Housing for the motor of an underwater gripper; 182 mm long, z measured back from its front end.
- Two split collars made for 40 mm grip it from outside.
- A nose in front and a plug behind both enter with a 34.86 mm spigot, sealed by an O-ring of 1.5 mm cord 13 mm in. Three M3 screws hold each, 5.5 mm from the tube's end at 30°, 150° and 270°, in a land of 35.86 mm, 8 long.
- A motor carrier, 34.86 mm across, lies between z = 30 and 49. When the jaws open it is pushed backward with 480 N, and only this tube can stop it.
- Behind it lie the gear motor, 28 mm across, and a coiled lead, 29 mm across, up to z = 160.
- 15 bar of seawater outside. A zinc anode on the nose guards the tube too, if metal joins them; the screws are stainless steel.
- 30 are built a year.

What settles the bore is the carrier's 480 N. I leave the middle at 30 mm and bore the front to 35 mm up to z = 49, so that the carrier stands on a step. The ring of contact is about 215 mm², which makes 2.2 MPa. No extra screws or rings are needed, and 30 mm still clears the motor and the coiled lead.

Drawn 6061 tube, faced and bored on the lathe, gives this shape with little waste. At the 35 mm seal seats the wall is 2.5 mm, and 15 bar loads it with 1.5 x 40 / (2 x 2.5) = 12 MPa.

Each mouth opens to 36 mm over its first 8.5 mm, where the screw holes are, and a taper leads down to the seat. The O-rings thus pass the holes without being cut. The screws are countersunk, so the outside stays smooth. It is hard anodised, but for the countersinks, whose bare metal bonds the tube to its end pieces.

CAD program (FreeCAD, mm):

```python
"""Gripper tube. Here z points forward: the front end is at z = -40, the rear end at z = -222."""

import math
import FreeCAD as App
import Part
from FreeCAD import Vector

CLEAR = {2: 2.4, 3: 3.4, 4: 4.5, 5: 5.5, 6: 6.6}
SINK = {2.5: 4.7, 3: 6.72, 4: 8.96, 5: 11.2}  # countersunk heads, ISO 10642
LAND_L = 8
NOSE_SHOULDER = -40
NOSE_BACK = -70
GRIP_D = 40
GRIP_SEAT = 35
GRIP_BORE = 30
GRIP_END = -222
GRIP_SCREW = 5.5
GRIP_MOUTH = 36  # wider than the seat, so that the O-rings pass the screw holes uncut
CARRIER_L = 19
MOTOR_Z = NOSE_BACK - CARRIER_L
GRIP_PLUG = (6, 19)  # flange, spigot


def polar(radius, angle):
    return radius * math.cos(math.radians(angle)), radius * math.sin(math.radians(angle))


def radial(radius, angle, z):
    """The place on a round face, with the direction out of the face."""
    return Vector(*polar(radius, angle), z), Vector(*polar(1, angle), 0)


def sunk(m, depth, at, way):
    """A clearance hole for a countersunk screw."""
    hole = Part.makeCylinder(CLEAR[m] / 2, depth, at, -way)
    head = Part.makeCone(SINK[m] / 2, 0.1, SINK[m] / 2 - 0.1, at, -way)
    return hole.fuse(head)


def turned(profile):
    """A round piece, from the points (diameter, z) of its section."""
    points = [Vector(d / 2, 0, z) for d, z in profile]
    section = Part.Face(Part.makePolygon(points + points[:1]))
    return section.revolve(Vector(0, 0, 0), Vector(0, 0, 1), 360)


GRIP_SCREWS = [30, 150, 270]
GRIP_TUBE_SCREWS = [radial(GRIP_D / 2, a, z) for z in (NOSE_SHOULDER - GRIP_SCREW, GRIP_END + GRIP_SCREW) for a in GRIP_SCREWS]
GRIP_REAR_SEAT = GRIP_END + GRIP_PLUG[1] + 1

mouth = [(GRIP_D, 0), (GRIP_MOUTH + 0.6, 0), (GRIP_MOUTH, 0.8), (GRIP_MOUTH, LAND_L + 0.5), (GRIP_SEAT, LAND_L + 2)]
tube = turned([*[(d, NOSE_SHOULDER - z) for d, z in mouth], (GRIP_SEAT, MOTOR_Z), (GRIP_BORE, MOTOR_Z), (GRIP_BORE, GRIP_REAR_SEAT), (GRIP_SEAT, GRIP_REAR_SEAT), *[(d, GRIP_END + z) for d, z in mouth[::-1]]])
for at, way in GRIP_TUBE_SCREWS:
    tube = tube.cut(sunk(3, 4, at, way))

result = tube
Part.show(result)
```
